- Presses the end of a drive belt into a grooved plate, so that the teeth can't climb out under 600 N of pull.
- The grooved plate is 36 x 40 mm. Its middle carries the teeth on a land 23 mm wide; beside this, flat steps lie 2.3 mm lower. Heights below are from these steps.
- The belt is 22 mm wide, and its back lies 1.45 mm above the land when unloaded.
- Four M4 screws come down through both pieces, 24 mm along the belt and 31 mm across.
- Up to 15 mm above the steps is free, screw heads included.
- The screws must stay tight for years, although belt material creeps.
- Needed: 1,600 a year.

Creep is the point to design around: if the screws clamped through the belt, they would lose their tension as it settled. So the cap is a bridge. Two legs stand on the plate's steps and carry the screw force, and the belt only gets a fixed squeeze.

The channel between the legs is 3.6 mm deep. Over a land of 2.3 mm that leaves 1.3 mm for a belt of 1.45, a squeeze of 0.15 mm. It is 23.2 mm wide, so the legs slip over the land with 0.1 mm on each side and keep the belt from wandering off it.

Above the channel 3 mm of metal remains, 6.6 mm in all. The outline follows the plate, 36 x 40 mm, with four 4.5 mm holes through the legs. It is milled from 6061-T6 plate, the channel in one straight cut.

CAD program (CadQuery, mm):

```python
"""Clamp cap."""

import cadquery as cq

CLEAR = {3: 3.4, 4: 4.5, 5: 5.5, 6: 6.6}
S5M = (5, 0.48, 0.97, ((0.6, 1.9), (1.15, 1.3), (1.45, 0)), 3.0, 2.05)

CLAMP_L = 36
CLAMP_W = 40
CLAMP_HOLES = (24, 31)
CLAMP_WEB = 3
CLAMP_LAND, CLAMP_RELIEF, CLAMP_PLAY, CLAMP_SQUEEZE = 11.5, 2.3, 0.1, 0.15  # half the toothed land, the step beside it, and what the cap takes off the belt

CLAMP_LEG = CLAMP_RELIEF + S5M[1] + S5M[2] - CLAMP_SQUEEZE


def make_clamp_cap():
    """Its legs centre the belt and stand on the toothed plate, so that the screws clamp through metal."""
    channel = cq.Workplane("XY").rect(CLAMP_L, 2 * (CLAMP_LAND + CLAMP_PLAY)).extrude(CLAMP_LEG)
    return (
        cq.Workplane("XY")
        .rect(CLAMP_L, CLAMP_W)
        .extrude(CLAMP_LEG + CLAMP_WEB)
        .edges("|Z")
        .fillet(2)
        .faces(">Z")
        .workplane()
        .rarray(*CLAMP_HOLES, 2, 2)
        .hole(CLEAR[4])
        .cut(channel)
    )


result = make_clamp_cap()
```
